Adjustable bench legs end in a metal sleeve, and the sleeve needs something to stand on. Datum: the floor, the leg's centre line and the leg's outer face.

- The sleeve is a channel of 2 mm sheet, 69 wide inside. Its web lies on the leg's outer face and its sides reach back 15. Its lower end is 11 above the floor.
- In the shortest setting the leg, 15 thick, ends 30 above the floor inside the sleeve.
- An M5 bolt crosses the sleeve's web 15 beside the centre line and 19 above the floor. It should only keep the part in place.
- The part may stand out at most 5 beyond the sleeve.
- Load: 1.1 kN straight down, from a person sitting at the bench's end.
- It stands on wet, sandy van floors.
- Four per bench, 1,200 a year.

The load should go from sleeve to floor without passing through the bolt. So the part has a sole 73 mm wide, 18 mm thick and 11 mm high, and the sleeve's end stands on it. With about 200 mm² of sheet edge, 1.1 kN presses with 5.5 MPa.

Above the sole a neck rises into the sleeve. It is 60 mm wide, which leaves 4.5 mm a side, and 15 mm thick like the leg, so the sleeve's web passes in front of it. It ends 30 mm above the floor, where the leg begins in the shortest setting. A 5.5 mm hole takes the M5 bolt.

It is routed from 18 mm birch plywood; the neck's step is milled 3 mm deep. Edges are rounded by 1 mm, and varnish seals them against the wet floor. On the underside it lasts only until sand has ground it through; the cut veneers then soak up water, so the foot must be dried and varnished again as soon as bare wood shows there.

The model, in FreeCAD:

```python
"""Foot. The sleeve's whole end stands on the sole; the bolt through the neck only keeps the foot in.

x runs from the leg's centre line, y up from the floor, z outward from the leg's inner face; its outer face is at z = 15.
"""

import FreeCAD as App
import Part
from FreeCAD import Vector

PLY = 15
DECK_T = 18
THIN = 2
SMALL_R = 4
PLAY = 0.5
M5_HOLE = 5.5
LEG_W = 68
FOOT_H = 30
FOOT_NECK = 60
FOOT_EASE = 1
FOOT_BOLT = (15, 19)
SLEEVE_Z0 = 11
SLEEVE_W = LEG_W + 2 * (PLAY + THIN)


def upright_edges(box):
    return [e for e in box.Edges if abs(e.Vertexes[0].Z - e.Vertexes[-1].Z) > 1e-6]


shoulder = Part.makeBox(FOOT_NECK, FOOT_H, DECK_T, Vector(FOOT_NECK / 2, SLEEVE_Z0, 0))
shoulder = shoulder.makeFillet(SMALL_R, upright_edges(shoulder))
other_shoulder = shoulder.mirror(Vector(0, 0, 0), Vector(1, 0, 0))

neck_recess = Part.makeBox(
    SLEEVE_W, FOOT_H - SLEEVE_Z0, DECK_T - PLY, Vector(-SLEEVE_W / 2, SLEEVE_Z0, PLY)
)

bolt_hole = Part.makeCylinder(M5_HOLE / 2, PLY, Vector(*FOOT_BOLT, 0))

foot = Part.makeBox(SLEEVE_W, FOOT_H, DECK_T, Vector(-SLEEVE_W / 2, 0, 0))
sole_corners = [e for e in upright_edges(foot) if e.CenterOfMass.y < 1e-6]
foot = foot.makeFillet(SMALL_R, sole_corners)
foot = foot.cut(shoulder).cut(other_shoulder).cut(neck_recess).removeSplitter()

rims = [
    e
    for f in foot.Faces
    if min(abs(f.CenterOfMass.z), abs(f.CenterOfMass.z - DECK_T)) < 1e-6
    for e in f.Edges
]
foot = foot.makeFillet(FOOT_EASE, rims)
foot = foot.cut(bolt_hole)

result = foot
Part.show(result)
```
